Three gear pairs link a cat toy's motor to its 3 mm axle, and this case holds their centres against 5.6 mN·m at the axle. In mm, with x and y from the axle and w along it, the motor's face is at w 6 and its shaft at (10.4, −1.2); the can is 12 across with flats 10 apart, turned 15°, and has a 4 mm boss and two M1.6 holes 9 apart. Gears of 6.3 and 6.7 tip radius turn on 1.2 mm pins at (7.14, 5.89) and (−0.59, 9.18), from w 7.6 and 9.8, and one of 7.5 on the axle; a cover closes at w 12.4 with 2 mm screws at (−9.9, 14.5) and (5, −11.1), a drum boss meets the case at (−11.8, −2.5), w 12.4, and loose leads pass the axle as far as w −12. Yearly need: 100,000.

Gear centres matter most, so one moulding carries them all. A single mould core forms every shaft seat, and its steel fixes the distances of 7.8, 8.4 and 9.2 mm. ABS shrinks little and is stiff enough for these loads.

The walls are 1.2 mm thick and follow the gears like a belt, about 0.3 mm off their tips. The pins are pressed in 0.02 mm tight, 2.9 and 4.3 mm deep, so they stand square without the cover's help.

A 4.04 mm bore centres the motor, and a low rim round the can's flats sets its angle. The cover sits on two 3.3 mm spigots round its screws.

One lug, 2 mm thick, ties the case to the drum. At 12.1 mm from the axle it takes 5.6 / 12.1 = 0.46 N. A sleeve, 5.6 mm across at its end, runs along the axle to w −14, 2 mm past the outermost lead, and keeps the leads off it. A sleeve to w −11 would end 1 mm short of that lead, which could then rub on the bare, turning axle if it hung slack.

CAD program (CadQuery, mm):

```python
"""Gear case."""

import cadquery as cq
from math import acos, atan2, cos, degrees, hypot, radians, sin, tan

DRAFT = 0.6
BOSS_D = 4.4
PILOT_D = 1.6
CLEAR_D = 2.2
SPIGOT = 0.6
AXLE_BORE = 3.15
MODULE = 0.4
SHIFT = 0.3
STAGES = ((9, 30), (10, 32), (10, 36))  # teeth of pinion and wheel, from the motor on
FACE_W = ((7.6, 9.4), (9.8, 11.6), (12, 14.2))  # where the three wheels lie
PIN_D = 1.2
PIN_GRIP = 0.02
PIN_BOSS_D = 3.2
PINS_W = (4.6, 5.4)
CASE_W = 6
CASE_JOINT_W = 12.4
CASE_WALL = 1.2
TIP_ROOM = 0.3
CASE_FILLET = CASE_WALL / 2
CASE_SCREWS = ((-9.9, 14.5), (5, -11.1))
CASE_SPIGOT_D = 3.3
MOUNT_AT, MOUNT_T = (-11.8, -2.5), 2  # the lug by which the gear case is screwed to the left drum half
GUARD_D, GUARD_W = 5.6, -14  # the sleeve that keeps the leads off the axle; they reach out to -12
MOTOR_AT, MOTOR_TURN, FIRST_PIN_R = (10.4, -1.2), 15, 9.25
MOTOR_D = 12
MOTOR_FLATS = 10
MOTOR_BOSS_D = 4
MOTOR_HOLES = 4.5
MOTOR_THREAD = 1.6
MOTOR_SEAT_T = 1.5


def polar(r, angle):
    return r * cos(radians(angle)), r * sin(radians(angle))


def bearing(a, b):
    return degrees(atan2(b[1] - a[1], b[0] - a[0]))


def third_corner(a, from_axle, from_a):
    """The point at these distances from the axle and from a, anticlockwise of a."""
    r = hypot(*a)
    return polar(from_axle, bearing((0, 0), a) + degrees(acos((r * r + from_axle**2 - from_a**2) / (2 * r * from_axle))))


def lean(height):
    return height * tan(radians(DRAFT))


CENTRES = [MODULE * (pinion + wheel) / 2 for pinion, wheel in STAGES]
FIRST_AT = third_corner(MOTOR_AT, FIRST_PIN_R, CENTRES[0])
SECOND_AT = third_corner(FIRST_AT, CENTRES[2], CENTRES[1])
SHAFTS = (MOTOR_AT, FIRST_AT, SECOND_AT, (0, 0))


def placed(solid, at, turn=0):
    return solid.rotate((0, 0, 0), (0, 0, 1), turn).translate((*at, 0))


def motor_placed(solid):
    return placed(solid, MOTOR_AT, MOTOR_TURN)


def turned(*points):
    """A solid of revolution about Z through (r, z)."""
    return cq.Workplane("XZ").polyline(points).close().revolve(360, (0, 0), (0, 1))


def peg(d, root, tip, at=(0, 0)):
    """A round boss or core pin, d across at its tip and drafted toward its root."""
    return placed(turned((0, root), (d / 2 + lean(abs(tip - root)), root), (d / 2, tip), (0, tip)), at)


def rib(x, y, root, tip):
    """A drafted rib that covers the ranges x and y at its root."""
    less = 2 * lean(abs(tip - root))
    return (
        cq.Workplane("XY", origin=(sum(x) / 2, sum(y) / 2, root))
        .rect(x[1] - x[0], y[1] - y[0])
        .workplane(offset=tip - root)
        .rect(x[1] - x[0] - less, y[1] - y[0] - less)
        .loft(ruled=True)
    )


def tip_radius(teeth, shift):
    return MODULE * (teeth / 2 + shift + (0.9 if shift > 0 else 1))  # pinions are topped, to keep a land on their teeth


def bore(d, z0, z1, lead=0.2):
    """A bore with a lead-in at z0."""
    way = 1 if z1 > z0 else -1
    return turned((0, z0), (d / 2 + lead, z0), (d / 2, z0 + way * lead), (d / 2, z1), (0, z1))


def case_outline(grow, z):
    """A belt line round the motor and the three wheels."""
    radii = [MOTOR_HOLES + MOTOR_THREAD + TIP_ROOM] + [tip_radius(wheel, -SHIFT) + TIP_ROOM for _, wheel in STAGES]
    rounds = [(at, r + grow) for at, r in zip(SHAFTS, radii)]
    ways = [
        bearing(a, b) - degrees(acos((ra - rb) / hypot(b[0] - a[0], b[1] - a[1])))
        for (a, ra), (b, rb) in zip(rounds, rounds[1:] + rounds[:1])
    ]

    def on_round(k, angle):
        (x, y), r = rounds[k]
        dx, dy = polar(r, angle)
        return x + dx, y + dy

    outline = cq.Workplane("XY", origin=(0, 0, z)).moveTo(*on_round(0, ways[-1]))
    for k in range(4):
        sweep = (ways[k] - ways[k - 1]) % 360
        outline = outline.threePointArc(on_round(k, ways[k - 1] + sweep / 2), on_round(k, ways[k]))
        outline = outline.lineTo(*on_round((k + 1) % 4, ways[k]))
    return outline.close().val()


def case_solid(grow, mouth, floor, corner):
    wires = [case_outline(grow, mouth), case_outline(grow - lean(abs(floor - mouth)), floor)]
    return cq.Workplane(obj=cq.Solid.makeLoft(wires, True)).faces("<Z").edges().fillet(corner)


def motor_solid(grow, root, tip):
    """The can's section, grown by this much."""
    plane = cq.Workplane("XY", origin=(0, 0, root))
    flats = cq.Workplane("XY", origin=(0, 0, root)).rect(2 * MOTOR_D, MOTOR_FLATS + 2 * grow).extrude(tip - root)
    return plane.circle(MOTOR_D / 2 + grow).extrude(tip - root).intersect(flats)


def case_ear(at, wide, root, tip):
    """The tie from a screw's boss to the case's wall."""
    nearest = min(SHAFTS, key=lambda s: hypot(s[0] - at[0], s[1] - at[1]))
    return placed(rib((0, 4.5), (-wide / 2, wide / 2), root, tip), at, bearing(at, nearest))


floor = CASE_W + CASE_WALL
pins = [(at, foot, face[0] - 0.1) for at, foot, face in zip((FIRST_AT, SECOND_AT), PINS_W, FACE_W)]

case = case_solid(CASE_WALL, CASE_JOINT_W, CASE_W, CASE_FILLET + CASE_WALL)
for at in CASE_SCREWS:  # the spigots locate the cover
    spigot = turned(
        (0, CASE_JOINT_W),
        (CASE_SPIGOT_D / 2, CASE_JOINT_W),
        (CASE_SPIGOT_D / 2, CASE_JOINT_W + SPIGOT - 0.2),
        (CASE_SPIGOT_D / 2 - 0.2, CASE_JOINT_W + SPIGOT),
        (0, CASE_JOINT_W + SPIGOT),
    )
    case = (
        case.union(peg(BOSS_D - 0.2, CASE_JOINT_W, CASE_W + 0.6, at))
        .union(case_ear(at, 2, CASE_JOINT_W, CASE_W + 0.6))
        .union(placed(spigot, at))
    )
case = case.union(peg(BOSS_D, CASE_JOINT_W, CASE_JOINT_W - MOUNT_T, MOUNT_AT)).union(
    case_ear(MOUNT_AT, BOSS_D - 0.2, CASE_JOINT_W, CASE_JOINT_W - MOUNT_T)
)
case = case.union(motor_placed(motor_solid(1, CASE_W + CASE_WALL / 2, CASE_W - 0.5)))  # a low rim clocks the motor by its flats
case = case.cut(case_solid(0, CASE_JOINT_W, floor, CASE_FILLET))
case = case.cut(motor_placed(motor_solid(0.08, CASE_W, CASE_W - 0.5)))
case = case.union(peg(GUARD_D, CASE_W, GUARD_W))
for at, foot, face in pins:
    case = (
        case.union(peg(PIN_BOSS_D, floor, face, at))
        .union(peg(PIN_BOSS_D, CASE_W, foot - 0.7, at))
        .cut(placed(bore(PIN_D - PIN_GRIP, face, foot), at))
    )
for x in (-MOTOR_HOLES, MOTOR_HOLES):
    case = case.union(motor_placed(peg(2 * MOTOR_THREAD, floor, CASE_W + MOTOR_SEAT_T, (x, 0))))
    case = case.cut(motor_placed(placed(bore(MOTOR_THREAD + 0.2, CASE_W + MOTOR_SEAT_T, CASE_W, 0.1), (x, 0))))
case = case.cut(motor_placed(bore(MOTOR_BOSS_D + 0.04, CASE_W, floor)))
case = case.cut(bore(AXLE_BORE, floor, CASE_W)).cut(peg(AXLE_BORE + 0.2, GUARD_W, CASE_W))
for at in CASE_SCREWS:
    case = case.cut(placed(bore(PILOT_D, CASE_JOINT_W + SPIGOT, CASE_W), at))
case = case.cut(peg(CLEAR_D, CASE_JOINT_W, CASE_JOINT_W - MOUNT_T, MOUNT_AT))

result = case
```
